The rear end of a belt cover must be held to the side of a motor hood, and this small piece makes the link on 200 machines a year. Measured rearward from the wheel spindle, the cover's rear wall ends at 662 mm, and an M6 screw at 680 mm passes through the hood's flat side into the deck behind it; the next screw, with a head of about 6 mm radius, sits at 704 mm on the same line. Someone leaning on the cover can pull it away from the hood with 200 N, and the joint is washed down with water.

The hood's side is flat and stands square to the cover's rear wall, so a flat ear welded to that wall can lie directly on the hood. One screw then clamps ear and hood to the deck together.

The ear is laser-cut from 3 mm DC01. From its weld to the screw is 18 mm, so 200 N bends it with 3,600 Nmm. The bending is greatest at the clamped screw, where the hole leaves 40 - 6.6 = 33.4 mm of width. The section modulus there is 33.4 x 3² / 6 = 50 mm³, and the stress is 72 MPa. In 2 mm sheet it would be 162 MPa, above the 140 MPa at which this soft steel can start to yield.

The ear ends 12 mm behind its screw, at 692 mm, which leaves about 6 mm to the next screw's head. The hole is 6.6 mm, and the two free corners are rounded to 8 mm. The ear is welded on before the cover is painted, and the paint keeps the wash water off its steel.

The model, in FreeCAD:

```python
"""Cover ear. The origin is on its screw's axis, at the hood's face; x points to the rear and z away from the hood."""

import FreeCAD as App
import Part
from FreeCAD import Vector

HOOD_SIDE_SCREWS = (704, 680)
COVER_REAR = 662
BOX_T = 3
CLEAR = {3: 3.4, 4: 4.5, 5: 5.5, 6: 6.6, 8: 9, 10: 11, 12: 13.5, 16: 17.5}  # ISO 273, medium

root = COVER_REAR - HOOD_SIDE_SCREWS[1]
ear = Part.makeBox(12 - root, 40, BOX_T, Vector(root, -20, 0))
corners = [e for e in ear.Edges if e.CenterOfMass.x > 11 and abs(e.CenterOfMass.y) > 19
           and e.BoundBox.ZLength > BOX_T / 2]
ear = ear.makeFillet(8, corners)
ear = ear.cut(Part.makeCylinder(CLEAR[6] / 2, BOX_T + 2, Vector(0, 0, -1)))

result = ear
Part.show(result)
```
